- Job: carries two crash buffers that catch a robot's turning column at the end of its travel, one for each direction.
- Datum: the column's upright axis, and the flat underside of a 15 mm steel ring plate that turns with the column. The dog hangs from that underside.
- Buffers: 40 mm across, 80 mm long, M10 studs 12 mm long. Each crushes at 60 kN over 50 mm.
- They hit a tooth at 194 mm radius, 26.5 mm below the plate. Each must press square to the tooth when half crushed.
- Uncrushed, neither buffer may reach more than 40° from the dog's middle, measured about the axis.
- Room: a ring of 170 mm radius turns inside it; a sheet wall stands at 263 mm.
- Dry, indoors. 1,000 a year.

The two buffers must sit back to back yet each point along its own tangent. If half-crushed contact falls 30° from the middle, the seat lies 80 − 25 = 55 mm back along the tangent there. That puts each seat 49.4 mm from the middle and tilts it by 30°, and the free nose reaches 37.5°.

So the dog is a 40 × 50 mm flat bar of S355, sawn with a 30° mitre at both ends: 122 mm long outside and 76 mm inside. Its inner side lies at 175.5 mm radius, clear of the ring. It is welded to the plate, which S355 takes well. An 8 mm fillet all round would foul the buffers by 1.5 mm and hold them off their seats, as their rims come within 6.5 mm of the plate. So the fillets are 8 mm along both sides, but only 5 mm across the ends, which clears the rims by 1.5 mm. The model shows only the bar, and the note at its head gives the welds.

A blow of 60 kN acts 26.5 mm below the plate and bends the root with 1.6 kNm. It comes in 30° off the bar's length, so over 40 × 99 mm its 1.38 kNm lengthwise give 21 MPa and its 0.80 kNm crosswise 30 MPa: about 51 MPa at the worst corner, far below the steel's yield. The weld is the weaker place. Even if it were 5 mm all round, it would see 104 MPa from bending and 111 MPa from shear and twist, together about 150 MPa of some 240 MPa allowed.

Each end has one M10 thread, 15 mm deep for the 12 mm stud, set 1.5 mm below mid-height to meet the tooth's middle.

The model, in CadQuery:

```python
"""Stop dog.

The origin is the bar's middle, with x outward and z up: the column's axis lies at x = -195.5, the plate's underside at z = 25.
The welds to the plate aren't drawn: 8 mm fillets along both sides, 5 mm across the ends to clear the buffers' rims.
"""

import math
import cadquery as cq

PITCH = 1.5
DRILL_POINT = 140
A1_FACE = 300  # output face of the A1 reducer
DRAG_Z = 276
DRAG_T = 25
DOG_PLATE_T = 15
DOG_W, DOG_H, DOG_MITRE, DOG_R = 40, 50, 30, 194  # the dog's bar and its two ends; the circle along which its buffers are crushed
CRASH_H = 80
CRASH_STROKE = 50
FLANGE = 30  # start of the reducer's flange, from its output face
STUD, STUD_DEPTH = 10, 15

mitre = math.radians(DOG_MITRE)
DOG_LENGTH = 2 * (DOG_R * math.sin(mitre) + (CRASH_STROKE / 2 - CRASH_H) * math.cos(mitre))  # square to the tooth at half the stroke
stud_z = DRAG_Z + DRAG_T / 2 - (A1_FACE + FLANGE - DOG_PLATE_T) + DOG_H / 2

# buffer stud: a tapped hole, with y out of the bar's mitred end
drill_r = (STUD - PITCH) / 2
drill_depth = STUD_DEPTH + 2 * PITCH
tip = drill_r / math.tan(math.radians(DRILL_POINT / 2))
seat = cq.Plane(origin=(0, DOG_LENGTH / 2, stud_z), xDir=(math.cos(mitre), math.sin(mitre), 0), normal=(0, 0, 1))
stud_hole = (
    cq.Workplane(seat)
    .polyline([
        (0, -drill_depth - tip),
        (drill_r, -drill_depth),
        (drill_r, -STUD_DEPTH),
        (STUD / 2, -STUD_DEPTH),
        (STUD / 2, 0),
        (0, 0),
    ])
    .close()
    .revolve(360, (0, 0), (0, 1))
)

flare = DOG_W / 2 * math.tan(mitre)
dog = (
    cq.Workplane("XY")
    .polyline([
        (DOG_W / 2, -DOG_LENGTH / 2 - flare),
        (DOG_W / 2, DOG_LENGTH / 2 + flare),
        (-DOG_W / 2, DOG_LENGTH / 2 - flare),
        (-DOG_W / 2, -DOG_LENGTH / 2 + flare),
    ])
    .close()
    .extrude(DOG_H / 2, both=True)
    .cut(stud_hole)
    .cut(stud_hole.mirror("XZ"))
)

result = dog
```
